Please design the spacer web that ties together the two horizontal plates of a cylinder cradle. The plates are 3 mm steel, and a strap buckle with 60 mm long sleeves has to slide between them after the cradle has been coated with 80 µm of powder on each face.

Measured along the web's line from its datum point, both plates have slots 28.5 mm long, centred at 24 and 80 mm. The slot width will be cut to suit your part. Nothing may show above the plates' outer faces.

The cylinder can lean on one plate only. Your part must then pass half its weight, 334 N, across to the other plate. The cradle is welded up without a dedicated fixture, so the pieces should locate one another. Two per truck, 1,000 a year.

The height comes first: 60.3 mm between the plates leaves 60.14 mm after coating, enough for the 60 mm sleeves.

The rib is a flat piece of 3 mm S235, the same thickness as the plates, laser cut and tumbled. It is 84 mm long, so it runs to the outer ends of both tabs. Passing 334 N across the gap bends it in its own plane by about 10 N·m, which is 3 MPa on a section modulus of 3,528 mm³. Strength therefore doesn't set the thickness.

Two tabs on each edge, 28 mm long, drop into the slots with 0.5 mm of play and hold the plates in position for welding. They stand 2.5 mm high in a 3 mm plate, which leaves a shallow recess for the plug weld and nothing proud of the face.

CAD program (OpenSCAD, mm):

```openscad
// Cradle rib.

$fn = 96;

sheet = 3;
cradle_gap = 60.3;
tab_at = [24, 80];
tab_l = 28;
tab_h = 2.5;

module tabs() {
    for (s = tab_at)
        translate([s, 0])
            square([tab_l, cradle_gap + 2 * tab_h], center = true);
}

module rib() {
    linear_extrude(height = sheet, center = true)
        union() {
            translate([(tab_at[0] + tab_at[1]) / 2, 0])
                square([tab_at[1] - tab_at[0] + tab_l, cradle_gap], center = true);
            tabs();
        }
}

rib();
```
